Please design the top plate of a barn robot's welded steel chassis, 300 a year. Datum: the steering axis at the plate's underside, x forward, y left, in mm.

- On top: a slewing ring, 380 outside, with six M10 threads on a 357 circle, the first at 30°. Its inner ring, 330 across, must turn freely. A fork whose corners reach 163 from the axis is lowered through.
- Below, at x −240: a steering gearmotor with a 49.9 pilot, 4 high, and M8 threads on a 54 square. It meshes with a gear on the ring.
- Underneath: side plates at y ±330 to 340, cross walls from x −460 (15 thick), −185 and 290 (both 10).
- Two batteries fill x −655 to −325, y ±183, and lift straight up.
- Two M12 lifting eyes at x 130, y ±215.
- Also on top: two steering stop posts, M10, at x −63.6, y ±202.2; two hood brackets, M8, at x 210, y ±290; an M16 cable gland at x −412, y 222.
- Two spring anchors hang underneath, from x −85 (10 thick), centred on y ±294, with tabs 24 long. Each holds a spring of 380 N.

The M6 screws of the switchgear, cable combs, mudguards and small brackets follow the robot's layout. The wheel brings 2.5 kN up and 1.2 kN forward at the floor, 303 below. Slurry splashes it.

The plate has to hold a ring and a gearmotor at the right distance after it has been welded to the walls under it. It is 12 mm S355, laser-cut and drilled, and welding will move it. So the ring's seat, 380.2 across and 2 deep, and the 50 mm pilot bore are milled afterwards in one set-up. That keeps the gears' 240 mm centres.

The central bore is 332. It clears the inner ring by 1 mm all round and lets the fork's 163 mm corners through. Slots with 0.4 mm play take the walls' tabs and set their places for welding. Those of the side plates and of the front and rear cross walls are open at the plate's edge, so these walls are clamped inward against them before they are tacked.

Between the batteries' sides the rear edge stops at x −310. Two arms, from y 195 outward, run on to x −460. Both batteries therefore lift out past the plate with at least 12 mm to spare. The 12 mm thickness gives the lifting eyes one diameter of thread and lets the small screws be tapped straight into the plate, without nuts.

The part in FreeCAD (millimetres):

```python
"""Deck. x runs forward from the robot's tail, so the steering axis stands at x = 900; z = 0 is the plate's underside."""

import math
import FreeCAD as App
import Part
from FreeCAD import Vector

FRONT_HOOD_BOLT = (1110, 290)
PLATE, WALL = 15, 10
SIDE_Y, RAIL_Y = 330, 190  # inner faces
ARCH_X = 440
BULKHEAD_X = 715
NOSE_X = 1190
DECK_Z = 303
DECK_T = 12
DECK_TOP = DECK_Z + DECK_T
DECK_REAR, DECK_HALF, DECK_BORE = 590, 338, 332
TAB_L = 50
TAB_PLAY = 0.4
SIDE_TABS = (660, 940)
WALL_TAB_Y = 265
LIFTING_EYES = [(1030, side * 215) for side in (1, -1)]  # for the front slings and a tow rope
STEER_X = 900
STEER_STOP = 100
RING_D = 380
OUTER_PCD = 357
RING_BOLTS = 6
RING_SEAT = 2
RING_PLAY = 0.2
STEER_PILOT = 50
LUG_HALF = 15
POST_D = 25
POST_R = 212
POST_ANGLE = STEER_STOP + math.degrees(math.asin((LUG_HALF + POST_D / 2) / POST_R))
MODULE = 4
GEAR_TEETH = 96
PINION_TEETH = 24
SENSOR_TEETH = 20
PINION_X = STEER_X - MODULE * (GEAR_TEETH + PINION_TEETH) / 2
STEER_FLANGE = 54  # square of the gearbox's four M8
ENCODER_ANGLE = -135
ENCODER_R = MODULE * (GEAR_TEETH + SENSOR_TEETH) / 2
SWITCH_R = 240
FOOT_HOLES = (-14, 14)  # the two screws of every small bracket
SWITCH_FOOT, ENCODER_FOOT = 24, 54
LIFT_Y = 294
ANCHOR_X = 815
ANCHOR_TAB_L = 24
MUDGUARD_Y = 276
MUDGUARD_SCREWS = (-40, 40)
FUSE_AT = (560, 220)
ISOLATOR_AT = (582, 296)
CONTACTOR_AT = (503, 292)
FUSE_HOLES, ISOLATOR_HOLES = [(-38, 0), (38, 0)], [(-26, -22), (26, 22)]
CONTACTOR_HOLES = [(0, -31), (0, 31)]
MOTOR_GLAND = (488, 222)
MAST_ANGLE = 135
MAST_R = 325
MAST_FOOT = 44
MUDGUARD_FOOT = ARCH_X + PLATE + 9
DISPLAY_FOOT_X = 1135
STAND_FOOT = 30
COMBS = [(520, -274), (640, -274), (960, -274), (1180, -115)]
COMB_SCREW = 50
CLEAR = {3: 3.4, 4: 4.5, 5: 5.5, 6: 6.6, 8: 9, 10: 11, 12: 13.5}
SIDES = (1, -1)


def polar(r, angle, centre=(0, 0)):
    return centre[0] + r * math.cos(math.radians(angle)), centre[1] + r * math.sin(math.radians(angle))


def circle_of(pcd, count, start=0, centre=(0, 0)):
    return [polar(pcd / 2, start + 360 * k / count, centre) for k in range(count)]


def corners(size, centre=(0, 0)):
    return [(centre[0] + u * size[0] / 2, centre[1] + v * size[1] / 2) for u in SIDES for v in SIDES]


def shifted(points, by):
    return [(u + by[0], v + by[1]) for u, v in points]


def bore(shape, points, d, depth=None):
    """Holes at the points: right through, or to a depth under the top."""
    z = DECK_T - depth if depth else -1
    return shape.cut([Part.makeCylinder(d / 2, DECK_T + 2, Vector(x, y, z)) for x, y in points])


def slots(shape, points, width, rotation=0, length=TAB_L):
    l, w = length + TAB_PLAY, width + TAB_PLAY
    slot = Part.makeBox(l, w, DECK_T + 2, Vector(-l / 2, -w / 2, -1))
    slot = slot.rotated(Vector(0, 0, 0), Vector(0, 0, 1), rotation)
    return shape.cut([slot.translated(Vector(x, y, 0)) for x, y in points])


def steered(angle, r=0, z=0):
    """A frame on a ray from the steering axis, with x pointing outward."""
    return App.Placement(Vector(*polar(r, angle, (STEER_X, 0)), z), App.Rotation(Vector(0, 0, 1), angle))


def plan(frame, points):
    return [tuple(frame.multVec(Vector(u, v, 0)))[:2] for u, v in points]


SWITCH_FRAMES = [steered(side * STEER_STOP, SWITCH_R, DECK_TOP) for side in SIDES]
ENCODER_FRAME = steered(ENCODER_ANGLE, ENCODER_R, DECK_TOP)
MAST_FRAME = steered(MAST_ANGLE, MAST_R, DECK_TOP)
DISPLAY_FOOT = App.Placement(Vector(DISPLAY_FOOT_X, 0, DECK_TOP), App.Rotation())
BRACKET_FEET = [(SWITCH_FRAMES[0], SWITCH_FOOT), (SWITCH_FRAMES[1], SWITCH_FOOT), (ENCODER_FRAME, ENCODER_FOOT), (DISPLAY_FOOT, STAND_FOOT),
                (MAST_FRAME, MAST_FOOT)]
BRACKET_SCREWS = [p for frame, foot in BRACKET_FEET for p in plan(frame, [(foot, y) for y in FOOT_HOLES])]
SWITCHGEAR_SCREWS = shifted(FUSE_HOLES, FUSE_AT) + shifted(ISOLATOR_HOLES, ISOLATOR_AT) + shifted(CONTACTOR_HOLES, CONTACTOR_AT)
COMB_SCREWS = [(x, y + side * COMB_SCREW) for x, y in COMBS for side in SIDES]
MUDGUARD_FEET = [(MUDGUARD_FOOT, side * MUDGUARD_Y + y) for side in SIDES for y in MUDGUARD_SCREWS]
HOOD_BOLTS = [(FRONT_HOOD_BOLT[0], side * FRONT_HOOD_BOLT[1]) for side in SIDES]
POSTS = [polar(POST_R, side * POST_ANGLE, (STEER_X, 0)) for side in SIDES]

deck = Part.makeBox(NOSE_X + WALL - ARCH_X, 2 * DECK_HALF, DECK_T, Vector(ARCH_X, -DECK_HALF, 0))
notch = Part.makeBox(DECK_REAR - ARCH_X + 20, 2 * (RAIL_Y + 5), DECK_T + 2, Vector(ARCH_X - 20, -RAIL_Y - 5, -1))
notch = notch.makeFillet(8, [e for e in notch.Edges
                             if e.BoundBox.ZLength > DECK_T and abs(e.CenterOfMass.x - DECK_REAR) < 0.01])
deck = deck.cut(notch)

deck = slots(deck, [(x, side * (SIDE_Y + WALL / 2)) for x in SIDE_TABS for side in SIDES], WALL)
for x, t in ((ARCH_X, PLATE), (BULKHEAD_X, WALL), (NOSE_X, WALL)):
    deck = slots(deck, [(x + t / 2, side * WALL_TAB_Y) for side in SIDES], t, 90)
deck = slots(deck, [(ANCHOR_X + WALL / 2, side * LIFT_Y) for side in SIDES], WALL, 90, ANCHOR_TAB_L)

deck = bore(deck, [(STEER_X, 0)], DECK_BORE)
deck = bore(deck, [(STEER_X, 0)], RING_D + RING_PLAY, RING_SEAT)
deck = bore(deck, circle_of(OUTER_PCD, RING_BOLTS, 30, (STEER_X, 0)), CLEAR[10])
deck = bore(deck, [(PINION_X, 0)], STEER_PILOT)
deck = bore(deck, corners((STEER_FLANGE, STEER_FLANGE), (PINION_X, 0)), CLEAR[8])
deck = bore(deck, HOOD_BOLTS, 8)
deck = bore(deck, POSTS, 10)
deck = bore(deck, LIFTING_EYES, 12)
deck = bore(deck, BRACKET_SCREWS + SWITCHGEAR_SCREWS + COMB_SCREWS + MUDGUARD_FEET, 6)
deck = bore(deck, [MOTOR_GLAND], 16)

result = deck
Part.show(result)
```
